On a small conveyor, the plate that carries the motor is screwed to a cast end plate with this part between them. Take the drive spindle's axis as datum, with x toward the frame. The end plate's outer face is 57 mm from the belt's middle, with a 25 mm boss 0.8 mm high round the axis. A 12 mm shaft passes through. Three M6 screws pass at (75, 3), (118, 3) and (20.5, −9) mm.

The motor plate runs from x = −25 to 128 mm and down to 27 mm below the axis, with a 22 mm radius at its outer lower corner. A guide rail, 18 mm from back to front, opens outward until its back meets the motor plate. Its front must then be past the edge of the 95 mm belt, so at least 47.5 mm from the belt's middle. The underside of its back 11 mm can come down to 21.5 mm above the axis. One per machine, 1,000 a year.

The rail's back must reach 47.5 + 18 = 65.5 mm from the belt's middle, so at least 8.5 mm is needed beyond the end plate's face at 57 mm. I take 10 mm plate, which lets the rail's front open to 49 mm. Much more would only lengthen the shaft's overhang.

The top edge is 20 mm above the axis, so the lowered rail passes over it with 1.5 mm to spare. Below that, the outline follows the motor plate and gives it a broad seat.

A 26 mm bore clears the boss and the shaft. The three holes are 6.6 mm. The narrowest web, between the bore and the nearest hole, is 6 mm wide, and the part is loaded almost only in compression.

6061-T6 aluminium keeps it light. It is laser cut, drilled and powder coated.

The model, in OpenSCAD:

```openscad
/*
Drive spacer.

x = 0 is the conveyor's middle: the drive spindle's axis is at x = -441, y = 0, and y points up.
The face at z = 0 lies on the end plate, the one at z = -10 on the motor plate.
*/

$fn = 96;

LENGTH = 914;
SPINDLE_R = 16;
SPINDLE_X = LENGTH / 2 - SPINDLE_R;
M6_CLEAR = 6.6;
SKIRT_Z = -27;
SLOT_Z = 3;
HEAD_L = 128;
HEAD_HOLES = [[75, SLOT_Z], [118, SLOT_Z]];
THIRD_HOLE = [20.5, -9];
PILOT_D = 26;
PLATE_X = [-466, -356];
PLATE_TOP = 209;
PLATE_SLANT = 10;
SPACER_T = 10;
SPACER_TOP = 20;
PLATE_HOLES = [for (p = [each HEAD_HOLES, THIRD_HOLE]) [p[0] - SPINDLE_X, p[1]]];
CORNER_R = 3;
HEEL_R = 22;
eps = 0.01;

toe = HEAD_L - SPINDLE_X;
heel = PLATE_X[0] - 0.5;
// the slanted edge runs on to PLATE_TOP; the spacer stops at SPACER_TOP
slant = (PLATE_X[0] + PLATE_SLANT - heel) / (PLATE_TOP - SKIRT_Z);

// centre, at height y, of a circle of radius r that touches the slanted edge
function heel_centre(y, r) =
    [heel + slant * (y - SKIRT_Z) + r * sqrt(1 + slant * slant), y];

module outline() {
    hull() {
        translate(heel_centre(SKIRT_Z + HEEL_R, HEEL_R)) circle(r = HEEL_R);
        translate(heel_centre(SPACER_TOP - CORNER_R, CORNER_R)) circle(r = CORNER_R);
        for (y = [SKIRT_Z + CORNER_R, SPACER_TOP - CORNER_R])
            translate([toe - CORNER_R, y]) circle(r = CORNER_R);
    }
}

module hole(d) {
    translate([0, 0, -SPACER_T - eps])
        cylinder(d = d, h = SPACER_T + 2 * eps);
}

module spacer() {
    difference() {
        translate([0, 0, -SPACER_T])
            linear_extrude(height = SPACER_T) outline();
        translate([-SPINDLE_X, 0, 0]) hole(PILOT_D);
        for (p = PLATE_HOLES)
            translate([p[0], p[1], 0]) hole(M6_CLEAR);
    }
}

spacer();
```
